The lid of a contact grill presses and browns food with this heated plate. Millimetres: x from the middle, y forward from the hinge axis, z from the cooking face toward the food; the axis is at z 38.

- Heater: 6.6 mm tube, 825 W, a 180 × 110 loop centred at y 115. A thermostat and a thermal fuse sit beside it.
- Lid housing: 4.2 mm screws at x ±103, y 51 and 179, meeting at z −16.5. There it clamps a 0.3 mm heat shield with 7.2 mm holes against the plate.
- An M4 screw on the back earths the plate.
- Hinge brackets at x ±87: each has two M3 screws 9 apart, 11 from the axis, on a plane at 71° to the face that passes 0.2 from the axis. Each pin takes 35 N, centred 17 outboard of its bracket's middle.
- Shut and empty, the plate must stop 18 from the lower face, outside that plate's 15 mm walls at x ±133.5.
- A 6 mm sleeve of leads crosses at the right hinge.
- Fat must leave at the front.
- 300,000 a year.

Die-cast aluminium A380 with a PTFE coat gives the face, the lugs and the seats on the back in one piece. The floor is 2.4 mm, with thirteen hollow-backed ribs 3 mm high.

The wall at x ±141 passes outside the lower one. It is 10.6 mm high at the hinge and rises by 2° to about 18 mm at the front, where it lands on the lower plate and sets the gap. The front lip curves toward the food side and sheds fat there.

Two lugs reach to the brackets. They are cored to 2 mm walls but keep 6 mm behind the bracket's face for the M3 threads: 35 N × (17 / 9 + 1 / 2) puts about 84 N on one screw. The right lug's core is open right through as the duct for the sleeve, with a notch that lets it bend away from the pin. The left one is blind.

The part in FreeCAD (millimetres):

```python
"""Upper plate."""

import FreeCAD as App
import Part
from FreeCAD import Vector
from math import cos, radians, sin, sqrt, tan

opening = 109
pivot_y = 207
pivot_to_face = 38
plate_half, plate_corner, plate_edge, plate_draft = 148, 8, 3, 2
plate_wall = 2.4
skirt = 4.5
skirt_wall = 2.3
rib_hollow_r = 1.9
rib_pitch, rib_r, rib_draft, fence_top, fence_draft, fence_root, bow_y = 21, 3, 10, 2, 4, 1.2, -325
upper_rear, upper_lip_y, upper_lip_r, upper_lip_z = -13, 206.5, 24, 22
upper_fence_x, upper_fence_h, upper_fence_rise, upper_fence_corner, upper_bow_r = 141, 10.6, 2, 22, 525
upper_ribs, upper_rib_bow, long_rib_front, short_rib_front = 13, 506, 206, 178
upper_front = upper_lip_y + 2 * upper_lip_r
lug_x = 87
lug_w = 25
lug_tip = 32.5
bracket_t = 2
bracket_rise = 42
bracket_flat = 2.1
knuckle_r = 5
bracket_screw_y = 11
bracket_screw_pitch = 9
lug_wall = 2
lug_face_wall = 6
sleeve_exit_r = 4.5
sleeve_exit_z = 26
bracket_seat = (knuckle_r + bracket_t) * cos(radians(bracket_rise)) - bracket_flat * sin(radians(bracket_rise)) - 2 * bracket_t
loop_y, loop_w, loop_l, loop_r, loop_gap = 92, 180, 110, 25, 48
heater_r = 3.3
heater_z = -6
channel_wall, channel_tip, channel_leg = 1.6, 1.2, 3.6
post_pitch, post_z, post_hole, boss_z, boss_hole, back_z = (206, 128), -16.5, 12, -9, 7, -0.2
post_r = 4.7
spigot_r = 3.3
spigot_h = 1.8
post_pilot, pilot = 3.3, 2.8  # 0.8 x the 4.2 and 3.5 mm screws that form their threads in the aluminium
thermostat_to_heater = 17
thermostat_pitch = 24
thermostat_seat = -3.4
fuse_at = (-69, 22)
fuse_r = 3.5
clip_reach = 16
clip_at = (fuse_at[0] - fuse_r + clip_reach, fuse_at[1])
earth_at = (-31.5, 38)
earth_tap = 8.5
shield_t = 0.3
root_y = 238
X, Z = Vector(1, 0, 0), Vector(0, 0, 1)
BRACKET = App.Placement(Vector(0, 0, pivot_to_face), App.Rotation(X, opening - 180))  # in the lid; level when the lid is open
UPPER_BACK = App.Placement(Vector(0, pivot_y - loop_y, 0), App.Rotation(Z, 180))
THERMOSTAT = App.Placement(Vector(loop_w / 2 - loop_r, loop_l / 2 - loop_r, 0), App.Rotation(Z, 45)) * App.Placement(Vector(loop_r - thermostat_to_heater, 0, 0), App.Rotation())  # in the loop's corner, clear of the heater's cold end
SIDES = (-1, 1)
posts = [(i * post_pitch[0] / 2, j * post_pitch[1] / 2) for i in SIDES for j in SIDES]
thermostat_screws = [THERMOSTAT.multVec(Vector(0, s * thermostat_pitch / 2, 0)) for s in SIDES]
bracket_screws = [(s * lug_x + k * bracket_screw_pitch / 2, bracket_screw_y) for s in SIDES for k in SIDES]
spigot_z = post_z - spigot_h


def moved(shape, placement):
    """A copy of a shape, carried along by a placement."""
    shape = shape.copy()
    shape.Placement = placement * shape.Placement
    return shape


def trace(points, steps):
    """A wire through points; each step is a line (l) or an arc (a) tangent to the step before."""
    edges = []
    for start, end, step in zip(points, points[1:], steps):
        if step == "a":
            chord = end - start
            turn = edges[-1].tangentAt(edges[-1].LastParameter) + chord * (1 / chord.Length)
            middle = start + turn * (chord.Length / turn.Length**2)
            edges.append(Part.Arc(start, middle, end).toShape())
        else:
            edges.append(Part.LineSegment(start, end).toShape())
    return Part.Wire(edges)


def prism(points, along):
    """A polygon, extruded."""
    return Part.Face(Part.makePolygon([*points, points[0]])).extrude(along)


def drafted(centres, r, z0, z1, draft):
    """A block with corners of radius r about their centres at z0, which narrows by its draft toward z1."""

    def outline(r, z):
        points = [Vector(x, y, z) for x, y in centres]
        edges = []
        for i, at in enumerate(points):
            before, after = points[i - 1], points[(i + 1) % len(points)]
            u, v = (at - before).normalize(), (after - at).normalize()
            side, next_side = Vector(u.y, -u.x, 0) * r, Vector(v.y, -v.x, 0) * r
            edges.append(Part.LineSegment(before + side, at + side).toShape())
            edges.append(Part.Arc(at + side, at + (u - v).normalize() * r, at + next_side).toShape())
        return Part.Wire(edges)

    return Part.makeLoft([outline(r, z0), outline(r - (z1 - z0) * tan(radians(draft)), z1)], True, True)


def post(at, z0, z1, r, draft=2):
    """A round boss or core of radius r at z1 that widens by its draft toward z0."""
    h, base, axis = abs(z1 - z0), Vector(at[0], at[1], z0), Vector(0, 0, z1 - z0)
    if draft:
        return Part.makeCone(r + h * tan(radians(draft)), r, h, base, axis)
    return Part.makeCylinder(r, h, base, axis)


def u_slot(r, depth, length):
    """A drafted slot along x, with its round end about the origin and its mouth at z = depth."""
    mouth = r + depth * tan(radians(1.5))
    sides = Part.makePolygon([Vector(0, r, 0), Vector(0, mouth, depth), Vector(0, -mouth, depth), Vector(0, -r, 0)])
    end = Part.Arc(Vector(0, -r, 0), Vector(0, 0, -r), Vector(0, r, 0)).toShape()
    return Part.Face(Part.Wire([*sides.Edges, end])).extrude(Vector(length, 0, 0))


def over_upper_face(depth):
    """All that lies on the food's side of the upper cooking face and its lip, and depth behind them."""
    r = upper_lip_r + depth
    rear = upper_lip_y + r - 400
    points = [
        (rear, -depth),
        (upper_lip_y, -depth),
        (upper_lip_y + r, r - depth),
        (upper_lip_y + r, 120 - depth),
        (rear, 120 - depth),
        (rear, -depth),
    ]
    outline = trace([Vector(-220, y, z) for y, z in points], "lalll")
    return Part.Face(outline).extrude(Vector(440, 0, 0))


def plate_plan(rear, front, z0, z1, inset=0):
    """A plate's drafted outline, which runs out past its lip."""
    grow = -(z0 + skirt) * tan(radians(plate_draft)) - inset
    x, y0, y1 = plate_half - plate_corner, rear + plate_corner, front - plate_corner
    return drafted([(-x, y0), (x, y0), (x, y1), (-x, y1)], plate_corner + grow, z0, z1, plate_draft)


def rib(x, y0, y1, r, z=0):
    """A rounded rib, r high, with round ends."""
    body = drafted([(x, y0), (x, y1)], 1.1 * r, z - 0.5, z + r, rib_draft)
    return body.makeFillet(0.85 * r, [e for e in body.Edges if e.CenterOfMass.z > z + r - 0.01])


def fence(path, start, height, foot):
    """The round-topped wall that keeps the fat on a plate."""
    top = fence_top / 2
    root = top + (height - foot) * tan(radians(fence_draft))
    trim = 0.9 * top * tan(radians(45 - fence_draft / 2))  # from a top corner to the ends of its rounding
    side_x = top + trim * sin(radians(fence_draft))
    side_z = height - trim * cos(radians(fence_draft))
    points = [
        (-root, foot),
        (root, foot),
        (side_x, side_z),
        (top - trim, height),
        (trim - top, height),
        (-side_x, side_z),
        (-root, foot),
    ]
    profile = trace([start + Vector(x, 0, z) for x, z in points], "llalal")
    return path.makePipeShell([profile], True, False, 0)


def heater_path():
    x, y, end = loop_w / 2, loop_l / 2, loop_gap / 2
    points = [
        (end, y),
        (x - loop_r, y),
        (x, y - loop_r),
        (x, loop_r - y),
        (x - loop_r, -y),
        (loop_r - x, -y),
        (-x, loop_r - y),
        (-x, y - loop_r),
        (loop_r - x, y),
        (-end, y),
    ]
    return trace([Vector(px, py, heater_z) for px, py in points], "lalalalal")


def heater_channel():
    """Cast as a U, whose legs are rolled over the heater once that lies in it."""
    r, outer, top, lean = heater_r, heater_r + channel_wall, back_z - heater_z, (channel_wall - channel_tip) / 2
    wrap = (channel_wall - lean) * channel_leg / channel_wall / (r + channel_wall / 2)
    c, s = cos(wrap), sin(wrap)
    half_c, half_s = cos(wrap / 2), sin(wrap / 2)

    def at(y, z):
        return Vector(loop_gap / 2, loop_l / 2 + y, heater_z + z)

    curves = [
        Part.LineSegment(at(outer + 0.3, top), at(outer, 0)),
        Part.Arc(at(outer, 0), at(outer * half_c, -outer * half_s), at(outer * c, -outer * s)),
        Part.LineSegment(at(outer * c, -outer * s), at(r * c, -r * s)),
        Part.Arc(at(r * c, -r * s), at(0, r), at(-r * c, -r * s)),
        Part.LineSegment(at(-r * c, -r * s), at(-outer * c, -outer * s)),
        Part.Arc(at(-outer * c, -outer * s), at(-outer * half_c, -outer * half_s), at(-outer, 0)),
        Part.LineSegment(at(-outer, 0), at(-outer - 0.3, top)),
        Part.LineSegment(at(-outer - 0.3, top), at(outer + 0.3, top)),
    ]
    profile = Part.Wire([curve.toShape() for curve in curves])
    return heater_path().makePipeShell([profile], True, False, 0)


def plate_back(body):
    """Adds the heater channel, the thermostat's seat, the cored bosses and the M4 earth thread to a plate."""
    low_bosses = [*thermostat_screws, clip_at]
    # for a 16 mm cap in heat-transfer paste; it runs into the channel, and so feels the heater early
    seat = moved(drafted([(0, 0), (6, 0)], 16.4 / 2, thermostat_seat, back_z, -2), THERMOSTAT)
    bosses = [post(at, back_z, post_z + shield_t, post_r) for at in posts]
    bosses += [post(at, post_z + 1, spigot_z, spigot_r) for at in posts]  # spigots locate shield and housing
    bosses += [post(earth_at, back_z, post_z, 4)] + [post(at, back_z, boss_z, 3.6) for at in low_bosses]
    holes = [post(at, spigot_z, spigot_z + post_hole, post_pilot / 2, 1.2) for at in posts]
    holes += [post(at, boss_z, boss_z + boss_hole, pilot / 2, 1.2) for at in low_bosses]
    holes += [post(earth_at, post_z, post_z + earth_tap, 2, 0), post(earth_at, post_z, post_z + post_hole, 1.65, 0)]
    for shape in (heater_channel(), seat, *bosses):
        body = body.fuse(moved(shape, UPPER_BACK))
    for hole in holes:
        body = body.cut(moved(hole, UPPER_BACK))
    return body


def lug(inset=0):
    """The right hinge lug, or with an inset its core."""
    lean = radians(180 - opening)

    def face(z, under):
        return ((bracket_seat - under + (pivot_to_face - z) * cos(lean)) / sin(lean), z)

    def rear(z):
        return (upper_rear + inset + (z + skirt) * tan(radians(plate_draft)), z)

    low, high = -3.5 - inset, lug_tip + inset
    if inset:
        front = [(11.5, low), (10.5, 7), face(9, 4), face(20, lug_face_wall), face(high, lug_face_wall)]
    else:
        front = [face(low, 0), face(high, 0)]
    foot = lug_w / 2 - inset
    tip = foot - (high - low) * tan(radians(1.5))
    sides = prism(
        [Vector(lug_x + x, 30, z) for x, z in ((-foot, low), (foot, low), (tip, high), (-tip, high))],
        Vector(0, -60, 0),
    )
    body = prism(
        [Vector(lug_x - lug_w, y, z) for y, z in (rear(low), *front, rear(high))],
        Vector(2 * lug_w, 0, 0),
    ).common(sides)
    if not inset:
        body = body.makeFillet(1.2, [e for e in body.Edges if low + 1 < e.CenterOfMass.z < high - 1])
    return body


def lug_cores():
    """The right lug's core is the duct that takes the sleeve into the lid; the left one's is blind."""
    right = lug(lug_wall)
    above = Part.makeBox(2 * lug_w, 100, 50, Vector(-lug_x - lug_w, -50, lug_tip - lug_wall))
    return [right, right.mirror(Vector(), X).cut(above)]


def on_rim(edge):
    """Whether an edge bounds the cooking face or the side of its lip."""
    at = edge.CenterOfMass
    return -1 < at.z < upper_lip_z - 1 and at.y < upper_lip_y + upper_lip_r and abs(at.y - upper_lip_y) > 1


def touches(shape, edge):
    """Whether the middle of an edge lies on a shape."""
    return shape.distToShape(Part.Vertex(edge.discretize(3)[1]))[0] < 0.01


centre = pivot_y - bow_y
xs = [(i - (upper_ribs - 1) / 2) * rib_pitch for i in range(upper_ribs)]
ribs = [(x, centre - sqrt(upper_rib_bow**2 - x**2), long_rib_front if abs(x) >= xs[-2] else short_rib_front) for x in xs]

# the fence's line: two straight sides, rounded into a bowed rear
corner_x = upper_fence_x - upper_fence_corner
corner_y = centre - sqrt((upper_bow_r - upper_fence_corner) ** 2 - corner_x**2)
reach = upper_bow_r / (upper_bow_r - upper_fence_corner)
bow_end = (corner_x * reach, centre - (centre - corner_y) * reach)
pan = trace(
    [
        Vector(-upper_fence_x, root_y, 0),
        Vector(-upper_fence_x, corner_y, 0),
        Vector(-bow_end[0], bow_end[1], 0),
        Vector(bow_end[0], bow_end[1], 0),
        Vector(upper_fence_x, corner_y, 0),
        Vector(upper_fence_x, root_y, 0),
    ],
    "laaal",
)

# ties a lug to the bowed wall
x0, x1 = lug_x - (lug_w - 1) / 2, lug_x + (lug_w - 1) / 2
narrowing = upper_fence_h * tan(radians(plate_draft))
shoulder = prism(
    [
        Vector(x0, 0, -1),
        Vector(x1, 0, -1),
        Vector(x1 - narrowing, 0, upper_fence_h - 1),
        Vector(x0 + narrowing, 0, upper_fence_h - 1),
    ],
    Vector(0, 20, 0),
).cut(Part.makeCylinder(upper_bow_r, 20, Vector(0, centre, -5)))

plate = plate_plan(upper_rear, upper_front, -10, upper_lip_z).cut(over_upper_face(0))
plate = plate.makeFillet(plate_edge, [e for e in plate.Edges if on_rim(e)])

wall = fence(pan, Vector(-upper_fence_x, root_y, 0), upper_fence_h, -9).rotated(Vector(), X, upper_fence_rise)
part = plate.fuse(wall)
part = part.makeFillet(fence_root, [e for e in part.Edges if touches(plate, e) and touches(wall, e)])

for r in ribs:
    part = part.fuse(rib(*r, rib_r))
for shape in (lug(), shoulder):
    part = part.fuse(shape).fuse(shape.mirror(Vector(), X))
part = part.common(over_upper_face(skirt))

hollow = plate_plan(upper_rear, upper_front, -10, upper_lip_z - skirt_wall, skirt_wall).cut(over_upper_face(plate_wall))
part = part.cut(hollow)
for core in [rib(*r, rib_hollow_r, -plate_wall) for r in ribs] + lug_cores():
    part = part.cut(core)

# lets the sleeve bend away from the knuckle
part = part.cut(
    u_slot(sleeve_exit_r, 10, 5)
    .rotated(Vector(), Z, 90)
    .translated(Vector(lug_x, upper_rear - 1, sleeve_exit_z))
)

part = plate_back(part)

# M3
for x, y in bracket_screws:
    hole = Part.makeCylinder(1.5, lug_face_wall + 0.5, Vector(x, y, bracket_seat), Vector(0, 0, -1))
    part = part.cut(moved(hole, BRACKET))

result = part.removeSplitter()
Part.show(result)
```
